- Needed: 600 a year, to keep chips out of the middle of a three-jaw gripper.
- Datum: centre of the housing's top face, Z up.
- Housing: flat to 80 mm diameter, with an 18 mm central pocket. M4 countersunk screws, heads 8 mm, at R13, 60/180/300°.
- Ejector springs, which need 8 mm holes, pass through at R23.2, same angles.
- Mounting bolts are reached through hollows at the same angles, which begin at R32.2.
- Jaws at 0/120/240°: upper parts 14.93 mm wide, inner ends at R18.5 when shut. Below them a tongue at Z −0.2 reaches in to R12. All move out by 5.9 mm.
- Fingers sweep across at Z 4.
- Load: purge air at 0.5 bar from below. Dry chips, 5 to 60 °C.

With fingers passing at Z 4, a 3 mm plate leaves 1 mm of air and still takes the countersinks, which are about 2 mm deep. Its diameter is 58 mm, so the rim at R29 stays 3.2 mm clear of the bolt hollows.

The notches decide whether chips get in. They are 15.5 mm wide, about 0.3 mm clear of each jaw flank, and end at R18.1, 0.4 mm short of the shut jaw. When the jaw is out, its tongue ends at R17.9, still 0.2 mm under the plate, so no gap opens behind it.

A pilot of 17.9 mm, 1.5 mm deep, centres the plate in the housing's pocket; the screws clamp it and set its angle. The upper rim is rounded by 1 mm.

The load is slight, so 6061-T6 will do. The disc and pilot are turned from bar, the holes and notches milled, and the plate anodised black.

The part in build123d (millimetres):

```python
"""Cover."""

from math import cos, radians, sin
from build123d import *

UP = (Align.CENTER, Align.CENTER, Align.MIN)
DOWN = (Align.CENTER, Align.CENTER, Align.MAX)
EDGE = 0.3
JAW_ANGLES = (0, 120, 240)
WEB_ANGLES = (60, 180, 300)
POCKET_D = 18
PUSHER_R, PUSHER_D = 23.2, 8  # through holes for the springs of a part ejector
COVER_SCREW_R = 13
JAW_R = 33.5
JAW_IN = -15
JAW_ROOM = 0.2
COVER_D, COVER_T, COVER_ROUND = 58, 3, 1
PUSHER_MOUTH, COVER_SINK_D = 8.3, 8.6
NOTCH_W, NOTCH_CORNER, NOTCH_R = 15.5, 1.1, JAW_R + JAW_IN - 2 * JAW_ROOM
COVER_PILOT_H, COVER_PILOT_PLAY, COVER_SCREW_HOLE = 1.5, 0.1, 4.5


def polar(r, angle, z=0):
    return (r * cos(radians(angle)), r * sin(radians(angle)), z)


def ring(r, angles, z=0):
    return [polar(r, angle, z) for angle in angles]


pilot = (POCKET_D - COVER_PILOT_PLAY) / 2
with BuildPart() as cover:
    Cylinder(COVER_D / 2, COVER_T, align=UP)
    fillet(cover.edges().sort_by(Axis.Z)[-1], COVER_ROUND)
    Cylinder(pilot, COVER_PILOT_H, align=DOWN)
    chamfer(cover.edges().sort_by(Axis.Z)[0], EDGE)
    with BuildSketch():
        with PolarLocations(NOTCH_R + COVER_D / 4, len(JAW_ANGLES)):
            RectangleRounded(COVER_D / 2, NOTCH_W, NOTCH_CORNER)
    extrude(amount=COVER_T, mode=Mode.SUBTRACT)
    with Locations(*ring(PUSHER_R, WEB_ANGLES, COVER_T)):
        CounterSinkHole(PUSHER_D / 2, PUSHER_MOUTH / 2, counter_sink_angle=90)
    with Locations(*ring(COVER_SCREW_R, WEB_ANGLES, COVER_T)):
        CounterSinkHole(COVER_SCREW_HOLE / 2, COVER_SINK_D / 2, counter_sink_angle=90)

result = cover.part
```
